The top hatch of a survey drone's fuselage covers the batteries and avionics, and crews take it off at every battery change.

Datum: the rear edge of the opening, on the centre line, 116 mm above the fuselage's parting plane.
- The opening runs 656 mm forward. Its rim falls 5.5° toward the nose.
- The outside continues the fuselage. Half width and crown height above the parting are 186 and 147 mm at the rear edge, 184 and 170 at 250 mm forward, 182 and 182 at 390, 174 and 174 at 510, 152 and 146 at 610.
- M4 inserts wait under the skin: one in each flank, 355 mm forward and 13 mm above the rim; two at the rear, 10 mm forward and 111 mm either side. Plywood carries them: the flank pair stands on the sill round the opening, the rear pair on a frame.
- A separate tongue, bonded inside the front edge, holds that end down.
- Suction in cruise: about 130 N.
- Outdoors, -20 to 50 °C; 60 a year.

The hatch must follow a doubly curved fuselage, stay light and come off often. I form it from ABS sheet, trim it on a router and paint it. A printed shell would be rougher and slow to build; a laminate would save mass but take hand work on each one.

The wall is 1.5 mm. The crown's curvature stiffens it, so it needs no ribs. The flanks lean in by about 18° or more at the rim, so the shell leaves its mould.

The rim stops 0.5 mm above its seat, so paint and small forming errors don't hold the hatch up. The front edge leans 24° forward as it rises, so that the gap opens as soon as the hatch lifts.

Two 4.5 mm holes in the flanks and two slots of 5 × 6.5 mm at the rear, all cut square to the skin, take the M4 screws. The 130 N of suction acts about 330 mm forward, close to the flank screws. Before the tongue takes any, they carry about 60 N each and the rear ones about 5 N. On a 4 mm screw in a 1.5 mm wall, 60 N is 10 N/mm², well under the 40 or so at which ABS yields.

The slots and the end gaps leave room for heat and cold. ABS moves about 0.00008 per °C more than the plywood that carries the inserts. From 20 down to -20 °C the hatch can shrink 345 × 0.00008 × 40 = 1.1 mm between the flank and rear screws, and round 4.5 mm holes would allow only 0.5 mm. The slots run along the hatch and, with the play in the flank holes, allow 1.25 + 0.25 = 1.5 mm. Across the hatch, the 222 mm between the rear screws can shrink 0.7 mm; slots 5 mm wide allow 1 mm, where 4.5 mm would again allow 0.5 mm. At 50 °C each end can grow up to 0.85 mm outward from the flank screws, and the play in their holes can make that 1.1 mm. A gap of 0.5 mm would close, so the hatch stops 1.3 mm short of the opening's edge in front and 1.2 mm behind.

The part in CadQuery (millimetres):

```python
"""Hatch.

The part's origin is the rear edge of the opening, on the centre line. Its x runs forward along the rim,
5.5 degrees down from the parting plane, and its z stands square to the rim. The tables below count x from
150 mm behind that edge, and the fuselage's heights from the parting plane.
"""

import math
import cadquery as cq

SIDES = (1, -1)
BOND = 0.1
SKIRT, SKIN_DRAFT = 15, 3  # a formed skin is drawn this far past its rim, with this draft
POD_WALL = 1.5
POD_ROWS = [  # x, half width, height and fullness above the parting
    (-535, 72, 112, 2.8),
    (-450, 118, 130, 2.9),
    (-370, 150, 139, 3.0),
    (-280, 172, 145, 3.2),
    (-150, 183, 150, 3.2),
    (150, 186, 147, 3.2),
    (260, 186, 151, 3.0),
    (400, 184, 170, 2.7),
    (540, 182, 182, 2.5),
    (660, 174, 174, 2.4),
    (760, 152, 146, 2.3),
    (840, 117, 102, 2.2),
    (900, 64, 50, 2.1),
    (926, 35, 25, 2.0),
]
HATCH_X, HATCH_Z, HATCH_SLOPE = 150, 116, 5.5  # rear end of the hatch's seat, which falls toward the nose
BROW_X, BROW_LEAN = 806, 24  # front seam of the hatch: where it meets the seat, and its lean
SEAM = 0.5
HATCH_LATCH_X, HATCH_LATCH_UP, HATCH_SCREW = 505, 13, (160, 111)
HEAT_GAP = 0.7  # more room at each end, since the hatch grows more than the plywood under it
REAR_SLOT = (6.5, 5)  # for the rear screws: length along the hatch, and width


def tan(angle):
    return math.tan(math.radians(angle))


def polar(radius, angle):
    return radius * math.cos(math.radians(angle)), radius * math.sin(math.radians(angle))


def spaced(first, last, count):
    return [first + (last - first) * k / (count - 1) for k in range(count)]


def crossing(gap, low, high):
    """Where gap() changes its sign between low and high."""
    for _ in range(32):
        mid = (low + high) / 2
        low, high = (mid, high) if (gap(mid) > 0) == (gap(low) > 0) else (low, mid)
    return low


def blend(rows, x):
    """The sizes at station x, on smooth curves through the rows that never overshoot them."""
    last = len(rows) - 2
    k = min(max(sum(row[0] <= x for row in rows) - 1, 0), last)

    def slope(i, j):
        p, q = ((rows[m + 1][j] - rows[m][j]) / (rows[m + 1][0] - rows[m][0]) for m in (max(i - 1, 0), min(i, last)))
        return 2 * p * q / (p + q) if p * q > 0 else 0

    h = rows[k + 1][0] - rows[k][0]
    t = (x - rows[k][0]) / h
    return [(1 + 2 * t) * (1 - t) ** 2 * rows[k][j] + t * (1 - t) ** 2 * h * slope(k, j)
            + t * t * (3 - 2 * t) * rows[k + 1][j] + t * t * (t - 1) * h * slope(k + 1, j) for j in range(1, len(rows[0]))]


# the pod's upper half, whose flanks lean in from the parting by the draft
BACK = [(x, width, height, full, tan(SKIN_DRAFT) * height / width) for x, width, height, full in POD_ROWS]


def hull_point(x, angle, inset=0.0):
    """y and height of the pod's back at station x, angle degrees round from its left rim, inset under the skin."""
    def on_skin(x, angle):
        width, height, full, lean = blend(BACK, x)
        across, up = polar(1, angle)
        reach = (abs(across) ** full + max(up, 0) ** full) ** (-1 / full)
        return width * (1 - lean * reach * up) * reach * across, height * reach * up

    y, z = on_skin(x, angle)
    if not inset:
        return y, z
    (y0, z0), (y1, z1), (y2, z2) = on_skin(x, angle - 0.1), on_skin(x, angle + 0.1), on_skin(x + 0.1, angle)
    run = math.hypot(y1 - y0, z1 - z0)
    out_y, out_z = (z1 - z0) / run, (y0 - y1) / run
    depth = inset * math.hypot(1, ((y2 - y) * out_y + (z2 - z) * out_z) / 0.1)
    return y - depth * out_y, z - depth * out_z


def stations(first, last, count):
    """Stations that lie closer together where the outline is steep."""
    fine = spaced(first, last, 400)
    points = [(x, *(1.5 * size for size in blend(BACK, x)[:2])) for x in fine]
    run = [0]
    for p, q in zip(points, points[1:]):
        run.append(run[-1] + math.dist(p, q))
    return [blend(list(zip(run, fine)), s)[0] for s in spaced(0, run[-1], count)]


def hull(inset=0.0, past=0, pitch=28):
    """The solid half of the pod above its parting, with a skirt that runs on past it."""
    first, last = BACK[0][0] - past, BACK[-1][0] + past
    angles, skirt, wires = [-3.75, *spaced(0, 180, 25), 183.75], SKIRT + inset, []
    for x in stations(first, last, max(round((last - first) / pitch), 8)):
        points = [cq.Vector(x, *hull_point(x, a, inset)) for a in angles]
        foot = points[0].y + skirt * tan(SKIN_DRAFT)
        hem = cq.Wire.makePolygon([points[-1], cq.Vector(x, -foot, -skirt), cq.Vector(x, foot, -skirt), points[0]])
        wires.append(cq.Wire.assembleEdges([cq.Edge.makeSpline(points, parameters=angles), *hem.Edges()]))
    return cq.Solid.makeLoft(wires)


# the hatch's frame in the pod's
ALONG, RISE = polar(1, HATCH_SLOPE)
SEAT = cq.Plane(origin=(HATCH_X, 0, HATCH_Z), xDir=(ALONG, 0, -RISE), normal=(RISE, 0, ALONG))


def seat_z(x):
    """Height of the rim that the pod's back is trimmed to under the hatch."""
    return HATCH_Z - (x - HATCH_X) * tan(HATCH_SLOPE)


def seam(foot, lean):
    """Points on the pod's back from flank to flank, in a plane that meets the hatch's seat at station foot."""
    def point(angle):
        x = crossing(lambda x: x - foot - (hull_point(x, angle)[1] - seat_z(foot)) * tan(lean), foot - 60, foot + 80)
        return cq.Vector(x, *hull_point(x, angle))

    first = crossing(lambda angle: point(angle).z - seat_z(foot) + 3, 5, 85)
    return [point(angle) for angle in spaced(first, 180 - first, 15)]


def in_hatch(points):
    """Points of the pod in the hatch's frame."""
    return [SEAT.toLocalCoords(p) for p in points]


def hatch_body(inset=0.0):
    return cq.Workplane(obj=SEAT.toLocalCoords(hull(inset, 1 if inset else 0)))


def hatch_ends():
    """The hatch's rear and front edge in its own frame."""
    return [in_hatch(edge) for edge in (seam(HATCH_X + SEAM + HEAT_GAP, 0), seam(BROW_X - SEAM - BOND - HEAT_GAP, BROW_LEAN))]


def on_back(x, angle):
    """A place on the pod's skin in the hatch's frame: z out of the skin, x along the pod."""
    at, ahead, round_ = in_hatch(cq.Vector(x + dx, *hull_point(x + dx, angle + da)) for dx, da in ((0, 0), (0.5, 0), (0, 0.2)))
    normal = (round_ - at).cross(ahead - at).normalized()
    return cq.Plane(origin=at, xDir=normal.cross(round_ - at), normal=normal)


def hatch_fixings():
    """Places of the two side latches, then of the two rear screws."""
    latch = crossing(lambda a: hull_point(HATCH_LATCH_X, a)[1] - seat_z(HATCH_LATCH_X) - HATCH_LATCH_UP, 5, 85)
    screw = crossing(lambda a: hull_point(HATCH_SCREW[0], a)[0] - HATCH_SCREW[1], 5, 85)
    return [on_back(x, 90 - s * (90 - angle)) for x, angle in ((HATCH_LATCH_X, latch), (HATCH_SCREW[0], screw)) for s in SIDES]


rear, front = ([(p.x, p.y) for p in edge] for edge in hatch_ends())
outline = (
    cq.Workplane("XY", origin=(0, 0, SEAM))
    .moveTo(rear[0][0], 200)
    .lineTo(*rear[0])
    .spline(rear[1:], includeCurrent=True)
    .lineTo(rear[-1][0], -200)
    .lineTo(front[-1][0], -200)
    .lineTo(*front[-1])
    .spline(front[-2::-1], includeCurrent=True)
    .lineTo(front[0][0], 200)
    .close()
    .extrude(150)
)
hatch = hatch_body().cut(hatch_body(POD_WALL)).intersect(outline)

fixings = hatch_fixings()
for place in fixings[:2]:
    hatch = hatch.cut(cq.Workplane(place).workplane(offset=-5).circle(4.5 / 2).extrude(10))
for place in fixings[2:]:
    hatch = hatch.cut(cq.Workplane(place).workplane(offset=-5).slot2D(*REAR_SLOT).extrude(10))

result = hatch
```
